- Closes the rear of a small soccer robot's trunk, gives access to the computer's plugs and carries two rocker switches.
- Datum: robot's mid-plane (x, left positive) and underside of the chest floor (z).
- Below it meets a bent lip, x −42 to 18, 15 mm high, with M3 nuts at x −34, −12 and 10, z 10.
- Above it meets a bent flange, x ±64, flat from z 34.5 to 47.5, with M3 nuts at x −42, 0 and 42, z 42.5. Both bends scatter by some tenths.
- Rubber bumpers, 20 mm across, are screwed on over the upper nuts. A fall puts 735 N on each.
- Switches: bodies 19 × 12.7 mm, frames 21 × 15 mm, openings 19.4 × 13.1 mm. Room for them: x 18 to 70, below z 21, where the computer's plugs begin.
- The computer inside gives off 25 W. The chest's front and both side walls are vented too.
- Five a year.

The panel only has to bridge lip and flange, so it stays flat: 2 mm 5052 sheet, laser-cut, with no bend to go wrong. It measures 136 × 53 mm. The height covers the bumpers, which reach z 52.5.

Each bumper sits mostly over the flange, so most of its 735 N goes straight through the sheet, which it presses at about 2.4 MPa. All six screw holes are 3.5 mm, a quarter millimetre free all round an M3, because the panel joins two bent pieces.

The switches go side by side at x 31 and 55, z 11, under the computer's plugs. Their frames are 3 mm apart and 4.6 mm of metal stays between the openings. Five slots of 5 × 10 mm let warm air out. They sit at z 15.5 to 25.5, the free band between the lip's top edge and the bumpers.

The model, in build123d:

```python
"""Chest back. Service panel over the computer's plugs, with vents and both switches; y = 0 is the floor's underside"""

from types import SimpleNamespace as Sizes
from build123d import *

ANKLE_Z, THIGH, SHIN = 58, 121, 121
KNEE_Z = ANKLE_Z + SHIN
HIP_Z = KNEE_Z + THIGH
LARGE = Sizes(name="Large", nose=13, tail=42, body=15, crown=13.5, face=17, case=20.5, seat=19.5, horn=23.5, horn_d=28, hub_d=10,
              circle=22, bolt=2.5, lug_x=17.3, lug_y=(4, -18, -40), end_x=11, end_y=-45.3, socket_y=-29)
PANEL_CLEAR = 3.5                        # M3 through a panel that meets two bent pieces
SHEET = 2
YOKE_H = 42
YAW_Z = HIP_Z + YOKE_H + LARGE.horn
FRAME_T = 5
FLOOR_Z = YAW_Z + LARGE.face + FRAME_T
CHEST_FRONT_W = 136
BACK_H = 53
LIP = Sizes(x=(-42, 18), h=15, screws=(-34, -12, 10), screw_h=10)  # as wide as the room between the battery's socket in the chest floor and the switches
BUMPER = Sizes(d=20, tip_d=18, h=20, base=4, bore=6.2, x=(-42, 0, 42), z=430)
BACK_VENTS = Sizes(at=(-36, 408), count=5, pitch=9, w=5, h=10)     # between the lip and the bumpers
SWITCH_X, SWITCH_Z, SWITCH_HOLE = (31, 55), 398.5, (19.4, 13.1)    # main and servo switch
BUMPER_SPOTS, LIP_SPOTS = [(x, BUMPER.z) for x in BUMPER.x], [(x, FLOOR_Z + LIP.screw_h) for x in LIP.screws]

with BuildPart() as back:
    with BuildSketch():
        RectangleRounded(CHEST_FRONT_W, BACK_H, 3, align=(Align.CENTER, Align.MIN))
        with Locations((0, -FLOOR_Z)):
            with Locations(BACK_VENTS.at):
                with GridLocations(BACK_VENTS.pitch, 0, BACK_VENTS.count, 1):
                    SlotOverall(BACK_VENTS.h, BACK_VENTS.w, rotation=90, mode=Mode.SUBTRACT)
            with Locations(*[(x, SWITCH_Z) for x in SWITCH_X]):
                Rectangle(*SWITCH_HOLE, mode=Mode.SUBTRACT)
            with Locations(*BUMPER_SPOTS, *LIP_SPOTS):
                Circle(PANEL_CLEAR / 2, mode=Mode.SUBTRACT)
    extrude(amount=SHEET)

result = back.part
```
